A micro servo turns a 20 g sensor head on a classroom robot. It needs a mount that holds it upright above the robot's deck. The datum is the middle of the servo's case, seen from above.

- Posts: four, with M3 threads, at ±9.5 mm along the case and ±13.3 mm across it. Their tops are 13 mm above the deck.
- Deck: it has a 24 x 13 mm window below the servo, centred on the datum, with the long side along the case.
- Servo: case 22.6 x 11.8 mm, reaching 15.9 mm below its tabs. The tabs are 32.4 mm long overall and take M2 screws 28 mm apart.
- Its lead, three 0.9 mm wires side by side, leaves one end of the case below the tabs and must pass as the servo goes in from above.
- Stall torque 0.16 N m about the vertical.
- Children assemble it, either way round.
- Yearly number: 3,000.

A flat plate does this job. The case reaches 15.9 mm below its tabs and the posts are 13 mm high, so a 3 mm plate puts the case's foot 0.1 mm above the deck. Acrylic sheet can be thinner than its nominal size by more than that; the foot then dips into the deck's window, which clears the case by 0.6 mm or more all round. I laser-cut it from 3 mm acrylic, which needs no tool.

The window is 23 x 12.5 mm. A notch in each end, 3.2 mm wide and 0.8 mm deep, lets the lead through, and having two means the plate can't be fitted wrongly.

Round holes for the servo's screws would leave only 0.6 mm of acrylic between hole and notch, and that would crack. So the screws stand in 2.2 mm slots that open into the window. At stall each screw pushes sideways with 0.16 N m / 28 mm = 5.7 N, which the slot's edges take.

At 34 mm square the plate keeps 2 mm of material outside the post holes and 1.9 mm beyond the slots.

The part in FreeCAD (millimetres):

```python
"""Servo plate."""

import FreeCAD as App
import Part
from FreeCAD import Vector

M3_CLEAR = 3.4
M2_CLEAR = 2.2
ACRYLIC = 3
PLATE_SIZE = 34
PLATE_CORNER_R = 3.5
PLATE_POST_PITCH = (19, 26.6)
PLATE_WINDOW = (23, 12.5)                   # seat of a 9 g micro servo
PLATE_NOTCH = (0.8, 3.2)                    # the servo's lead passes here as the case goes in
SERVO_HOLE_PITCH = 28


def rounded_plate(length, width, radius):
    box = Part.makeBox(length, width, ACRYLIC, Vector(-length / 2, -width / 2, 0))
    corners = [e for e in box.Edges if e.BoundBox.ZLength > ACRYLIC / 2]
    return box.makeFillet(radius, corners)


def slot(pitch, width):
    x, r = pitch / 2, width / 2
    outline = Part.Wire([
        Part.makeLine(Vector(-x, -r, 0), Vector(x, -r, 0)),
        Part.Arc(Vector(x, -r, 0), Vector(x + r, 0, 0), Vector(x, r, 0)).toShape(),
        Part.makeLine(Vector(x, r, 0), Vector(-x, r, 0)),
        Part.Arc(Vector(-x, r, 0), Vector(-x - r, 0, 0), Vector(-x, -r, 0)).toShape(),
    ])
    return Part.Face(outline).extrude(Vector(0, 0, ACRYLIC))


plate = rounded_plate(PLATE_SIZE, PLATE_SIZE, PLATE_CORNER_R)
plate = plate.cut(rounded_plate(*PLATE_WINDOW, 0.8))
plate = plate.cut(rounded_plate(PLATE_WINDOW[0] + 2 * PLATE_NOTCH[0], PLATE_NOTCH[1], 0.5))     # at both ends: it fits either way round
for x in (-PLATE_POST_PITCH[0] / 2, PLATE_POST_PITCH[0] / 2):
    for y in (-PLATE_POST_PITCH[1] / 2, PLATE_POST_PITCH[1] / 2):
        plate = plate.cut(Part.makeCylinder(M3_CLEAR / 2, ACRYLIC, Vector(x, y, 0)))
plate = plate.cut(slot(SERVO_HOLE_PITCH, M2_CLEAR))      # the servo's screws stand in open slots, so no thin web cracks

result = plate.removeSplitter()
Part.show(result)
```
